In the heel of a prosthetic foot, a rope pulls upward on a spring through this piston. The rope is 2.5 mm braided HMPE and ends in a knot. Nothing may cut it, and the knot must be reachable from below.

Take the spring's lower seat as zero. The spring is 19.5 outside, 10.2 inside, 51 long when free and 50 as fitted, with 55.8 N/mm. It stands under a fixed bar at 50 and must never take more than about 1.06 kN; any further pull has to go straight into the bar. The piston moves in a printed nylon well, 20.8 across, and rests at 8 below zero on the well's floor, which has a 14 mm opening. Dry, a few thousand strokes in a study. Three a year.

A force of 1.06 kN shortens the spring by 19, to 32. So the piston gets a stem 32 long up the middle of the spring: it meets the bar just as that load is reached, after 18 of travel. At 9.6 across it also keeps the spring upright, with 0.6 of play.

The head is 20.2 across and 8 long, which guides it in the well with 0.6 of play. A pocket 12 across and 6 deep from below hides the knot, so the piston can rest flat. The rope goes up through a 4 mm bore, whose upper mouth is chamfered to spare the fibres. Its lower mouth, in the pocket's roof, has a radius of 1 mm, polished: the knot is pulled against it with 1.06 kN and more, and a sharp edge there could cut the rope.

Under the spring's inner edge 2 mm of metal is left over the pocket. There the shear is 1,060 / (π × 9.6 × 2) = 18 MPa, so aluminium is ample. I turn it from 7075 bar, the head first and then the stem.

The model, in CadQuery:

```python
"""Rope piston."""

import cadquery as cq

LEAD_IN = 0.4
DIE_20 = (19.5, 10.2)
ROPE_BORE = 4
ROPE_MOUTH_R = 1
TRANSFER_L = 50
TRANSFER_GIVE = 18
PISTON_D = 20.2
PISTON_L = 8

part = (
    cq.Workplane("XY")
    .circle(PISTON_D / 2)
    .extrude(-PISTON_L)
    .union(cq.Workplane("XY").circle((DIE_20[1] - 0.6) / 2).extrude(TRANSFER_L - TRANSFER_GIVE))
    .edges("<Z or >Z")
    .chamfer(LEAD_IN)
    .faces("<Z")
    .workplane()
    .cboreHole(ROPE_BORE, 12, PISTON_L - 2)
)
part = part.faces(">Z").edges(cq.selectors.RadiusNthSelector(0)).chamfer(0.5)

roof = cq.selectors.BoxSelector((-3, -3, -3), (3, 3, -1), boundingbox=True)
part = part.edges(roof).fillet(ROPE_MOUTH_R)  # polished, since the loaded knot bears on it

result = part
```
